When a short circuit pulls in the plunger of a breaker's magnet, something must carry the blow to the trip lever. It has to insulate, since the plunger's iron sits close to live copper and the open contacts are just above.

Heights are from the bottom of the plunger's bore, which is 2.4 mm across and 3 mm deep. The part is fixed there and rides with the plunger for 3.7 mm. It passes a fixed core through a 1.7 mm hole, between 10.85 and 13.15 mm. At rest, with the contacts closed, the trip lever's heel is at 15.6 mm and shouldn't be touched.

A return spring, 2.3 mm outside and 1.8 mm inside, surrounds it and ends under the core's web at 10.85 mm. The spring must push the plunger back through this part with 1 to 2 N, and is about 9.3 mm long at rest. Thrust: up to 20 N. Volume: 1,000,000 a year.

A slim pin with a thick, ribbed foot suits all of it. I mould it in PBT with 30% glass, which insulates, stays stiff when warm and is light enough to follow the plunger at speed.

The foot is 2.34 mm across, 0.06 mm under the plunger's bore, and has four slim crush ribs along it, 2.48 mm over their crests, to press in and stay. A plain round foot of 2.48 mm would be too tight: 0.08 / 2.4 is a squeeze of 3.3% on a solid foot, and this plastic gives way at about 2%. With a square edge it would also shave on the bore's rim, and chips under it would lift the tip towards the lever. The ribs are 0.2 mm wide, and only their crests flatten, by 0.04 mm each. A 0.2 mm chamfer across the crests narrows the bottom to 2.08 mm, which leads the foot into the bore. Two ribs lie on the mould's parting line and two square to it. The foot is 1.5 mm high. That puts the spring's seat at the right height and leaves the upper half of the bore to guide the spring.

Above it the pin is 1.5 mm across. It runs free inside the 1.8 mm spring and has 0.1 mm all round in the core's hole, which guides it near the top. The thrust gives 20 / 1.77, about 11 MPa, which is low for this plastic.

The total length is 15.4 mm. The tip waits 0.2 mm below the lever's heel, so it never leans on the lever in normal service, and nearly the whole stroke goes into tripping. The mould parts through the axis.

The model, in CadQuery:

```python
"""Striker. An insulating pin; the release spring bears on its foot."""

import cadquery as cq

TUBE_Z = (35.6, 53.65)
TUBE_FLOOR = 1.2
PLUNGER_L = 7.6
STRIKER_D = 1.5
STRIKER_TOP = 56.8
STRIKER_FOOT, PLUNGER_BORE = (2.34, 1.5), (2.4, 3)
CREST_D, RIB_W, LEAD_IN = 2.48, 0.2, 0.2  # crush ribs of the foot, and the chamfer across their crests
PLUNGER_Z = TUBE_Z[0] + TUBE_FLOOR
STRIKER_Z = PLUNGER_Z + PLUNGER_L - PLUNGER_BORE[1]

(d, h), length = STRIKER_FOOT, STRIKER_TOP - STRIKER_Z
low = CREST_D / 2 - LEAD_IN

result = (
    cq.Workplane("XY")
    .circle(d / 2)
    .extrude(h)
    .faces(">Z")
    .workplane()
    .circle(STRIKER_D / 2)
    .extrude(length - h)
    # Two ribs on the mould's parting line and two square to it
    .union(cq.Workplane("XY").box(CREST_D, RIB_W, h, centered=(True, True, False)))
    .union(cq.Workplane("XY").box(RIB_W, CREST_D, h, centered=(True, True, False)))
    # A cone of 45 degrees cuts the chamfer
    .intersect(cq.Solid.makeCone(low, low + length, length))
)
```
